Please design the ballast plate for the tail of a counterbalanced glass lifter. Seven hang on each side, 2,800 a year in all. Each must weigh 36 to 45 kg, so that two people can lift it on.

Coordinates are x rearward from the front axle and z up from the floor. Two level bars, 23.8 mm in diameter, carry each stack at x 1,523 and 1,843, both at z 456. A stack starts against the backbone and has 240 mm of width.

In front stands a wall that leans back 13° and passes through x 1,250, z 178. Under the front of the stack a welded skid slopes up to z 178.5 at x 1,431. The steered rear wheel turns about x 1,780. It sweeps a radius of 158 mm up to z 300, and its fork sweeps 104 mm up to z 336. The tail ends at x 1,892. Hoses cross above z 640. The machine works outdoors.

Ballast only needs mass, as far back and as low as its neighbours allow. Plain S235 plate, 31.75 mm thick, is plasma-cut, drilled and painted. Seven make a stack 222 mm wide.

The outline follows the room. The front edge leans 13° with the wall and stays 3 mm off it. Ahead of the wheel the plate reaches down to z 185. Then it rises through a 230 mm curve to z 349, which passes 13 mm over the fork and more than 40 mm over the tyre. The rear edge ends with the tail at x 1,892, and the top lies at z 560.

The lower edge clears the skid by 6.5 mm, and by 5.9 mm once the plate hangs on its bars. An edge at z 180 would add 0.3 kg, but it would clear the skid by 1.5 mm, and by only 0.9 mm once the plate hangs, which a plasma cut and a welded skid can use up.

The plate has about 1,599 cm², and 1,599 × 3.175 × 7.85 g = 39.9 kg, within 36 to 45 kg. The two holes are 25 mm on 23.8 mm bars. The 1.2 mm of play lets a painted plate slide on, even when its holes are slightly off pitch.

The model, in build123d:

```python
"""Counterweight, drawn flat: x is the brief's x, y is its height z, and the thickness runs along the program's z."""

import math
from build123d import *

T32 = 31.75
LEAN = 13  # of the wall in front, in degrees
HEEL = (1250, 178)  # a point on that wall's face
TAIL_END = 1892
TAIL_TOP = 560
TAIL_LOW = 349
BELLY_X, BELLY_R, BELLY_FOOT = 1561, 230, (1443, 185)  # the foot's height keeps the lower edge 6.5 over the skid
WEIGHT_GAP = 3
WEIGHT_BARS = [(1523, 456), (1843, 456)]
WEIGHT_HOLE = 25


def leaning(through, z):
    """The point at height z on the line that leans back through a given point."""
    return through[0] + (z - through[1]) * math.tan(math.radians(LEAN)), z


UP = (0, 0, 1)


def outline(*corners):
    """A closed outline through corners (x, y) or (x, y, radius)."""
    points = [corner[:2] for corner in corners]
    if sum(a[0] * b[1] - b[0] * a[1] for a, b in zip(points, points[1:] + points[:1])) < 0:
        points.reverse()
    with BuildSketch() as shape:
        Polygon(*points, align=None)
        for x, y, radius in (corner for corner in corners if len(corner) == 3):
            fillet(shape.vertices().sort_by_distance((x, y, 0))[0], radius)
    return shape.sketch


def plate(sketch, thickness, *drilled):
    """A flat piece with through holes, each set given as (diameter, centres)."""
    with BuildPart() as piece:
        extrude(sketch, amount=thickness, dir=UP)
        for diameter, centres in drilled:
            with Locations(*centres):
                Hole(diameter / 2)
    return piece.part


front = (HEEL[0] + WEIGHT_GAP, HEEL[1])

result = plate(outline(leaning(front, BELLY_FOOT[1]), BELLY_FOOT, (BELLY_X, TAIL_LOW, BELLY_R), (TAIL_END, TAIL_LOW), (TAIL_END, TAIL_TOP), leaning(front, TAIL_TOP)), T32,
             (WEIGHT_HOLE, WEIGHT_BARS))
```
